This upright plate forms each flank of a driverless vehicle's welded frame. From mid-length (x, rear positive) and the floor (z), it stands on a base plate at z 40 and carries a top plate at z 362. Upper floors meet it at z 209 out to x ±560; below them it may run from x -507 to 513. A 200 mm wheel with its axle at x 0, z 100 moves 9 mm up and down and comes out sideways. A scanner's view, z 141 to 209, stays open ahead of x -274. Switch nuts 30 mm across sit at z 89, x ±340 and four from x -285 to -186; a 28 mm pin head enters at x -230, z 62. Covers take M4 screws at x ±131, z 48 and 147, and at x -240 and 350, z 214. Each plate bears 3,300 N, at worst midway between supports 690 mm apart. We need 100 a year.

All the features are openings through a flat plate, so I laser-cut it from 6 mm S235, which welds well. Nothing is sunk into one face, so the same piece serves both flanks.

The wheel's arch is 224 mm wide and reaches z 226, which leaves 17 mm over the raised wheel. It also leaves the weakest section, 136 mm high. There 3,300 N x 690 / 4 = 569 N m, over 6 x 136² / 6 = 18,500 mm³, gives 31 MPa. I round the arch's upper corners to 50 mm.

The stop switches get 40 mm holes, so their nuts pass. The four buttons share one window, and the pin's opening runs into it. Four more windows between z 248 and 328 save weight, and all of them stay clear of the strip over the arch. The six M4 holes are tapped straight into the plate, which gives 6 mm of thread without nuts.

The part in CadQuery (millimetres):

```python
"""Side wall."""

import cadquery as cq

SEAM_X = 518  # between side skins and noses
SKIN = 2
WAIST_Y = 275  # the lower sides are set in
CLEARANCE = 30
SLOT_Z = (143, 205)  # the scanners look out between these heights
SLOT_END_X = -274
DECK_Z = 380
DECK_T = 8
STOP_X, STOP_Z = 340, 89
BUTTON_X = [-285 + 33 * k for k in range(4)]
LUGS = [(s * 131, z) for s in (-1, 1) for z in (48, 147)]
PLATE, WALL_T, SOFFIT_T = 10, 6, 4
FLOOR_Z = CLEARANCE + PLATE
TOP_Z = DECK_Z - DECK_T
FRAME_Z = TOP_Z - PLATE
WALL_Y = WAIST_Y - SKIN - WALL_T
WALL_END_X = 560
UPPER_FLOOR_Z = SLOT_Z[1] + SOFFIT_T
TUCK_SCREWS = [(-240, 214), (350, 214)]  # hold the lower sides, behind the upper ones
CASTOR_X = 460
WALL_NOSE_X = -507
ARCH_X, ARCH_Z = 112, 226
PIVOT_X = -CASTOR_X / 2
PIVOT_Z = 62


def wall_face():
    """The outer face of the wall: z looks out, y up."""
    return cq.Workplane("XZ", origin=(0, -(WALL_Y + WALL_T), 0))


def holes(points, d):
    """Holes that run in through the wall."""
    return wall_face().pushPoints(points).circle(d / 2).extrude(-WALL_T)


def window(x, y, r):
    """An opening with round corners through the wall."""
    return (
        wall_face()
        .center(sum(x) / 2, sum(y) / 2)
        .rect(x[1] - x[0], y[1] - y[0])
        .extrude(-WALL_T)
        .edges("|Y")
        .fillet(r)
    )


REAR_WALL_X = SEAM_X - 1 - SOFFIT_T


def side_wall_blank():
    low, nose = SLOT_Z[0] - SKIN, WALL_NOSE_X
    outline = [
        (nose, FLOOR_Z), (-ARCH_X, FLOOR_Z), (-ARCH_X, ARCH_Z), (ARCH_X, ARCH_Z),
        (ARCH_X, FLOOR_Z), (REAR_WALL_X, FLOOR_Z), (REAR_WALL_X, UPPER_FLOOR_Z),
        (WALL_END_X, UPPER_FLOOR_Z), (WALL_END_X, FRAME_Z), (-WALL_END_X, FRAME_Z),
        (-WALL_END_X, UPPER_FLOOR_Z), (SLOT_END_X, UPPER_FLOOR_Z), (SLOT_END_X, low), (nose, low),
    ]
    wall = (
        wall_face()
        .polyline(outline)
        .close()
        .extrude(-WALL_T)
        .edges("|Y")
        .filter(lambda e: abs(e.Center().z - ARCH_Z) < 0.01)
        .fillet(50)
    )
    wall = wall.cut(holes([(s * STOP_X, STOP_Z) for s in (-1, 1)], 40))
    wall = wall.cut(window((BUTTON_X[0] - 19, BUTTON_X[-1] + 19), (STOP_Z - 18, STOP_Z + 18), 12))
    wall = wall.cut(window((PIVOT_X - 16, PIVOT_X + 16), (PIVOT_Z - 15, STOP_Z), 6))  # the pivot pin goes in through here
    for x in ((-470, -310), (-235, -135), (135, 235), (310, 470)):
        wall = wall.cut(window(x, (248, 328), 20))
    return wall


def make_side_wall():
    return side_wall_blank().cut(holes(LUGS + TUCK_SCREWS, 4))


result = make_side_wall()
```
